The toy-like arms of a desk robot are turned by hand and should stay where they are put. This part is the short upper arm between the head's wall and the hand.

Distances are along the arm's axis from the wall's outer face; inward is negative. The wall is split through the axis, so the part is laid in before the head closes. Its bore is 11.3 mm across from −2 to −0.9, then widens to a 13.8 mm socket. An O-ring, 11 × 1.5, sits inside against the wall and should be squeezed to 1.4 mm. Two ribs inside, 7.8 to 9.0 mm above and below the axis, start at −4.6 and end level with the axis, on the front side; use them to stop the arm 60° up and down.

The hand starts at +12.5. It is a hollow shell in two halves, split through the axis and bonded on, with walls of 2 mm and a room 10 mm high inside. A hand may push its tip, 14.5 mm from the axis, with 20 N. 60,000 a year.

Since the wall closes round it, the shoulder can be one piece with a flange inside and a collar outside. It is moulded in ABS and parted along its axis, because both are undercuts in any other direction.

The flange stands 1.4 mm behind the wall and squeezes the O-ring by 0.1 mm. That pulls the 13 mm collar against the socket's floor, and both faces give friction. The 11 mm journal has 0.15 mm of play on each side.

A lug of 9.2 mm radius on the flange, 60° wide, points backward. After 60° its edge lies flat on a rib. A 20 N push at the hand's tip makes 290 N mm, or 35 N at the rib.

The hand sits on a square peg, 5.7 mm a side, that cannot turn in it. The peg stands on its corner, so peg and hand both leave their moulds freely. A round head, 8.1 mm across, locks the hand on. A stepped core from the inner end keeps the journal's wall at about 1.3 mm.

The model, in FreeCAD:

```python
"""Shoulder. Along x, measured from the head's middle plane."""

import math

import FreeCAD as App
import Part
from FreeCAD import Vector

HEAD_W = 54
WALL = 2
ARM_SWING = 60  # each way; the arms are posed by hand against 20 N mm: a soft O-ring, 50 Shore A, greased like the shoulder's face
SHOULDER_D = 13
SHOULDER_END = 39.5
SHOULDER_ROUND = 3
SOCKET_DEPTH, ARM_JOURNAL_D, ARM_WALL = 0.9, 11, 2
RING_GAP = 1.4
ARM_FLANGE_R = 7.3
ARM_FLANGE_T = 1.3
LUG_R = 9.2
PEG_R, PEG_BORE_R, PEG_HEAD_X, PEG_HEAD_T = 4, 1.5, SHOULDER_END + 2.5, 1.2
ARM_FLANGE_X = HEAD_W / 2 - WALL - RING_GAP - ARM_FLANGE_T


def beside(x):
    """The plane along the head at x, drawn in y and height; it looks toward +x."""
    return App.Placement(Vector(x, 0, 0), App.Rotation(Vector(0, 1, 0), Vector(0, 0, 1), Vector(1, 0, 0), "ZXY"))


def turned(profile, corner=None, radius=0):
    """A profile of (x, radius) points turned about x, with one corner rounded if given."""
    points = [Vector(x, r, 0) for x, r in profile]
    edges = [Part.LineSegment(p, q).toShape() for p, q in zip(points, points[1:] + points[:1])]
    if corner is not None:
        before, tip, after = points[corner - 1:corner + 2]
        a, b = (before - tip).normalize(), (after - tip).normalize()
        half = a.getAngle(b) / 2
        start = tip + a * (radius / math.tan(half))
        end = tip + b * (radius / math.tan(half))
        middle = tip + (a + b).normalize() * (radius / math.sin(half) - radius)
        edges[corner - 1:corner + 1] = [
            Part.LineSegment(before, start).toShape(),
            Part.Arc(start, middle, end).toShape(),
            Part.LineSegment(end, after).toShape(),
        ]
    return Part.Face(Part.Wire(edges)).revolve(Vector(0, 0, 0), Vector(1, 0, 0), 360)


def shoulder_core():
    """The hollow of a shoulder, stepped to keep its wall even."""
    journal, wide = ARM_JOURNAL_D / 2 - 1.3, SHOULDER_END - ARM_WALL
    return turned([(ARM_FLANGE_X, 0), (ARM_FLANGE_X, journal), (wide, journal - 0.2), (wide, PEG_BORE_R),
                   (PEG_HEAD_X, PEG_BORE_R - 0.05), (PEG_HEAD_X, 0)], corner=2, radius=1.2)


flange, face = ARM_FLANGE_X + ARM_FLANGE_T, HEAD_W / 2 - SOCKET_DEPTH
body = turned([(ARM_FLANGE_X, 0), (ARM_FLANGE_X, ARM_FLANGE_R), (flange - 0.03, ARM_FLANGE_R), (flange, ARM_JOURNAL_D / 2),
               (face, ARM_JOURNAL_D / 2), (face + 0.02, SHOULDER_D / 2),
               (SHOULDER_END - 0.05, SHOULDER_D / 2), (SHOULDER_END, 0)], corner=6, radius=SHOULDER_ROUND)

# the head that locks the mitten on
head_r = PEG_R + 0.05
slant = head_r / math.tan(math.radians(89))
peg_head = turned([(PEG_HEAD_X, 0), (PEG_HEAD_X + PEG_HEAD_T, 0),
                   (PEG_HEAD_X + PEG_HEAD_T - slant, head_r), (PEG_HEAD_X + slant, head_r)])

# square peg
square = Part.makePolygon([Vector(PEG_R, 0, 0), Vector(0, PEG_R, 0), Vector(-PEG_R, 0, 0), Vector(0, -PEG_R, 0), Vector(PEG_R, 0, 0)])
peg = Part.Face(square).extrude(Vector(0, 0, PEG_HEAD_X - SHOULDER_END + 1))
peg.Placement = beside(SHOULDER_END - 0.5)

# stop lug
half_angle = math.radians(90 - ARM_SWING)
low = Vector(LUG_R * math.cos(half_angle), -LUG_R * math.sin(half_angle), 0)
high = Vector(low.x, -low.y, 0)
sector = Part.Wire([
    Part.LineSegment(Vector(0, 0, 0), low).toShape(),
    Part.Arc(low, Vector(LUG_R, 0, 0), high).toShape(),
    Part.LineSegment(high, Vector(0, 0, 0)).toShape(),
])
lug = Part.Face(sector).extrude(Vector(0, 0, ARM_FLANGE_T - 0.03))
lug.Placement = beside(ARM_FLANGE_X)

shoulder = body.multiFuse([peg_head, peg, lug]).removeSplitter()
result = shoulder.cut(shoulder_core()).removeSplitter()
Part.show(result)
```
